Needed: 1,000 supports a year for the flash lamp of an optical instrument. The datum is the bench top.

- The lamp is a box 42 mm square and 37 mm deep, 110 g, with its light axis 29 mm high. A nose 20 mm across and 14 mm long stands out of its front.
- Two M3 threads, 6 mm deep, flank the nose at ±16 mm on the level of the axis.
- On the support's other side a light tube with a 3.5 mm flange covers the nose. It has room for 8 mm of the nose. M3 x 16 screws pass through flange and support into the lamp.
- The lamp must shift at least 0.3 mm in any direction across its axis, to centre the arc, before it is clamped.
- The aluminium bench has two 4.5 mm holes, 30 mm apart; M4 screws come up through them and reach 8 mm above it.
- The lamp gives off up to 5 W, which should flow into the bench. Room temperature is 15 to 35 C.

Heat and a steady position both point to a solid aluminium upright, so this is a block of 6061 milled from plate, 44 mm wide, 51 mm high and 8 mm thick.

The thickness follows from the screws: 16 - 3.5 - 8 leaves 4.5 mm in the lamp's 6 mm threads. The nose then stands 6 mm out of the front, within the tube's 8 mm. Eight millimetres also leaves 2 mm of metal on each side of the M4 foot threads.

A 22 mm bore gives the 20 mm nose 1 mm all round. The two screw holes are 3.8 mm, so the lamp can move 0.4 mm each way before the screws are tightened.

Below the bore, 18 mm of plate leads heat to the foot: 5 W x 18 / (0.167 W/mm K x 44 x 8 mm²) is about 1.5 K. Black anodising keeps stray reflections down.

CAD program (OpenSCAD, mm):

```openscad
/* Lamp post. The bench top is at y = BASE_TOP, 36 mm above the origin. */

$fn = 96;
eps = 0.01;

BASE_TOP = 36;
MIDDLE_Z = 120;
STAGE = 30;
OFFSET = 25;
ENTRANCE_Z = MIDDLE_Z - STAGE - OFFSET;
LAMP_SCREWS = [[-16, 0], [16, 0]];

// The lamp's post: width, thickness, top and pitch of the foot threads
w = 44;
t = 8;
top = 87;
pitch = 30;

M4 = 4;
M4_PITCH = 0.7;

// A hole from z = 0 down
module drill(d, depth) {
    translate([0, 0, -depth])
        cylinder(d = d, h = depth + eps);
}

// A blind thread, drilled three pitches deeper.
module tap(m, thread_pitch, depth) {
    drill(m, depth);
    drill(m - thread_pitch, depth + 3 * thread_pitch);
}

// A post's blank with its foot threads: x across, y up, its front face at z = 0.
module post() {
    difference() {
        translate([-w / 2, BASE_TOP, -t])
            cube([w, top - BASE_TOP, t]);
        for (s = [-1, 1])
            translate([s * pitch / 2, BASE_TOP, -t / 2])
                rotate([90, 0, 0])
                    tap(M4, M4_PITCH, 10);
    }
}

difference() {
    post();
    translate([0, ENTRANCE_Z, 0]) {
        drill(22, t + eps);
        for (p = LAMP_SCREWS)
            translate(p)
                drill(3.8, t + eps);  // oversize, to centre the arc
    }
}
```
